A small indoor quadcopter needs this propeller on two of its four motors, turning anticlockwise seen from above: 6,000 a year. It must lift 15 g at 24,000 rpm, taking about 0.7 mN m, with 0.9 mN m while speeding up. Measured from the motor's front face, the 0.8 mm plain shaft ends at 4.1 mm, and a bearing nose 2 mm across stands 0.4 mm high. The next motor axes are 65 mm away, and circuit boards stand 32 mm from the axis at the height of the blades. Users replace a broken one by hand, without adhesive.

Twisted blades in thousands call for injection moulding, and PA6 bends in a knock where a brittle plastic would snap.

Two blades reach 22.5 mm, leaving about 9 mm to the nearest boards. The blade angle falls from 36° at the root to 13° at the tip, because the tip moves faster through the same inflow. The chord is widest near 16 mm and narrows to the tip.

At 24,000 rpm a blade of about 78 mg, centred at 12.5 mm, pulls with 78 × 10⁻⁶ × 2,513² × 0.0125 = 6.2 N. Over some 2.1 mm² at the hub that is 3 MPa.

The hub is 4 mm across and 3.4 mm high. Three crush ribs in its 1 mm bore meet the shaft on a 0.75 mm circle, so they grip without an exact bore. Peak torque asks for 0.9 / 0.4 = 2.3 N at the shaft's surface; the grip is estimated at 15 N and is to be tested. A cone at the underside leads the shaft in.

The model, in FreeCAD:

```python
"""Propeller CCW. z = 0 is the underside of the hub, which sits 0.6 mm above the motor's front face and so 0.2 mm clear of the bearing nose."""

import math
import FreeCAD as App
import Part
from FreeCAD import Vector

RIBS = 3
RIB_CREST = 0.1
SHAFT_D = 0.8
PROP_HUB_D = 4
PROP_HUB_H = 3.4
PROP_BORE, PROP_RIB_D, PROP_CREST, PROP_LEAD = 1, SHAFT_D - 0.05, 0.05, 0.4  # three crush ribs hold the shaft with about 15 N
BLADE_EDGE = 0.45
BLADE = [  # radius, leading edge, trailing edge, blade angle, height of the chord's middle, camber, thickness
    (1.2, 1.2, -1.2, 36, 1.6, 0, 1),
    (4, 1.6, -1.9, 31, 1.55, 0.1, 0.9),
    (8, 2.1, -2.9, 25, 1.55, 0.25, 0.8),
    (12, 2.5, -3.6, 21, 1.65, 0.3, 0.75),
    (16, 2.7, -3.8, 17, 1.85, 0.3, 0.75),
    (19, 2.5, -3.3, 15, 2.05, 0.25, 0.75),
    (21, 1.9, -2.3, 14, 2.2, 0.15, 0.7),
    (22, 1.2, -1.3, 13, 2.25, 0.05, 0.65),
    (22.5, 0.4, -0.4, 13, 2.3, 0, 0.55),
]


def tan(degrees):
    return math.tan(math.radians(degrees))


def crush_rib(crest, root, width=RIB_CREST):
    """The section of a rib with flanks at 45 degrees, between two distances along x."""
    half = width / 2 + abs(root - crest)
    return [Vector(crest, -width / 2, 0), Vector(root, -half, 0), Vector(root, half, 0), Vector(crest, width / 2, 0)]


def blade_chord(station, hand):
    """Trailing edge, middle of the camber line and leading edge of one blade section."""
    radius, lead, trail, angle, height, camber, _ = station
    rise = (lead - trail) / 2 * tan(angle)
    return Vector(radius, hand * trail, height - rise), Vector(radius, hand * (lead + trail) / 2, height + camber), Vector(radius, hand * lead, height + rise)


def spline(*points):
    curve = Part.BSplineCurve()
    curve.interpolate(list(points))
    return curve.toShape()


hand = 1

sections = []
for station in BLADE:
    trail, middle, lead = blade_chord(station, hand)
    edge, belly = Vector(0, 0, BLADE_EDGE / 2), Vector(0, 0, station[-1] / 2)
    sections.append(Part.Wire([
        spline(trail + edge, middle + belly, lead + edge),
        Part.LineSegment(lead + edge, lead - edge).toShape(),
        spline(lead - edge, middle - belly, trail - edge),
        Part.LineSegment(trail - edge, trail + edge).toShape(),
    ]))
blade = Part.makeLoft(sections, True, False, False, 8)

prop = Part.makeCylinder(PROP_HUB_D / 2, PROP_HUB_H)
prop = prop.makeFillet(0.4, [e for e in prop.Edges if isinstance(e.Curve, Part.Circle)])
prop = prop.multiFuse([blade, blade.rotated(Vector(0, 0, 0), Vector(0, 0, 1), 180)])

# the bore, less its ribs
points = crush_rib(PROP_RIB_D / 2, PROP_BORE / 2 + 0.02, PROP_CREST)
rib = Part.Face(Part.makePolygon(points + points[:1])).extrude(Vector(0, 0, PROP_HUB_H))
bore = Part.makeCylinder(PROP_BORE / 2, PROP_HUB_H)
for i in range(RIBS):
    bore = bore.cut(rib.rotated(Vector(0, 0, 0), Vector(0, 0, 1), i * 360 / RIBS))
prop = prop.cut(bore)
prop = prop.cut(Part.makeCone(PROP_RIB_D / 2 + PROP_LEAD - 0.02, PROP_RIB_D / 2 - 0.02, PROP_LEAD))  # leads the shaft in

result = prop
Part.show(result)
```
